A small air cylinder rocks on a shoulder screw, and something has to hold its eye at the right distance from the plate behind it, so that the rod stays in line with its crank.

From the plate's face outward: the eye is 16 mm thick and should begin 12 mm out. A 1.6 mm washer and the screw's head close the stack at 30 mm, which is the length of the 8 mm shoulder. The eye has to stay free to turn, with total end play of about half a millimetre. Its outside is 22 mm across; do not exceed that.

The eye rocks less than 2°, some 5,000 times an hour. The cylinder's 157 N acts across the screw, so only light end thrust reaches this piece. Quantity: 200 a year.

Only end thrust arrives here, so a plain aluminium sleeve will do: 6061 bar, drilled and parted off on the lathe.

Its length is the one size that matters. At 11.9 mm, the stack is 11.9 + 16 + 1.6 = 29.5 mm on a 30 mm shoulder. That leaves 0.5 mm, so tightening the screw cannot pinch the eye, while the rod stays within half a millimetre of the crank's plane.

The 8.1 mm bore slips over the shoulder. With 16 mm outside, the end face is a ring nearly 4 mm wide, broad enough to keep the eye square, and stays within the eye's 22 mm. The sleeve is the same from both ends, so it cannot be fitted the wrong way round.

CAD program (build123d, mm):

```python
"""Pivot spacer."""

from build123d import *

SPACER_D = 16
SPACER_LONG = 11.9
SPACER_BORE = 8.1
UP = (0, 0, 1)
DOWN = (0, 0, -1)
BACK = (0, 1, 0)
RIGHT = (1, 0, 0)
FROM_BASE = (Align.CENTER, Align.CENTER, Align.MIN)


def facing(point, way, across=None):
    """The plane at a point whose z looks that way."""
    return Plane(point, across or (BACK if abs(way[0]) > 0.9 else RIGHT), way)


def boss(d, long, point=(0, 0, 0), way=UP, mode=Mode.ADD):
    with Locations(facing(point, way)):
        Cylinder(d / 2, long, align=FROM_BASE, mode=mode)


def holes(d, deep, points, way=DOWN):
    with Locations(*[facing(p, way) for p in points]):
        Cylinder(d / 2, deep, align=FROM_BASE, mode=Mode.SUBTRACT)


with BuildPart() as spacer:
    boss(SPACER_D, SPACER_LONG)
    holes(SPACER_BORE, SPACER_LONG, [(0, 0)], UP)

result = spacer.part
```
